Please design the small cross piece at the peak of a track frame on an outdoor wheelchair. The frame has two upright plates of 4 mm mild steel whose inner faces are 91 mm apart. At the peak they are free tips, and this piece keeps them from spreading or rattling. No wheel or drive load reaches it, only knocks from stones.

Datum: the floor under the middle axle, x forward, z up. The piece stands upright across the frame at x = -128, where the plates' top edge is at z = 375. A window in one plate begins below z = 307. A sprocket of 86.5 mm radius turns between the plates about x = -227, z = 401; stay 10 mm clear of it. Mud and water get everywhere. The frame is painted as a whole. We need 300 a year.

The piece has to join two 4 mm plates, so I cut it from the same 4 mm S235. It welds evenly to them and needs no bending or tooling. It is 91 wide, to fill the gap, and 52 high, which fits between the plates' top edge and the window and gives each side a good length of weld.

The loads are only knocks, so the middle can go. An arch from below leaves a crosspiece 11 deep and two legs that narrow from 15.5 to 11.5 towards the foot. The opening, 60 to 68 wide, also lets mud through. Its inner corners have a 5 mm radius, so that a knock doesn't start a crack there. With its top edge just under the plates' edge, the web stays over 14 clear of the sprocket.

The model, in CadQuery:

```python
"""Top web. The origin is the middle of its top edge, which stands at x = -128, z = 372 from the floor datum, midway between the plates."""

import cadquery as cq

PLATE_T, PLATE_GAP = 4, 91


def mirrored(half):
    """A whole outline from its half on +x."""
    return [*half, *[(-x, y) for x, y in reversed(half)]]


height = 52
arch = (30, 11)
radius = 5

result = (
    cq.Workplane("YZ")
    .polyline(mirrored([(arch[0], -arch[1]), (arch[0] + 4, -height), (PLATE_GAP / 2, -height), (PLATE_GAP / 2, 0)]))
    .close()
    .extrude(PLATE_T / 2, both=True)
    # top corners of the arch
    .edges("|X")
    .filter(lambda e: abs(e.Center().y) < arch[0] + 1)
    .fillet(radius)
    # inner corners of the feet
    .edges("|X and <Z")
    .filter(lambda e: abs(e.Center().y) < PLATE_GAP / 2 - 1)
    .fillet(2)
)
```
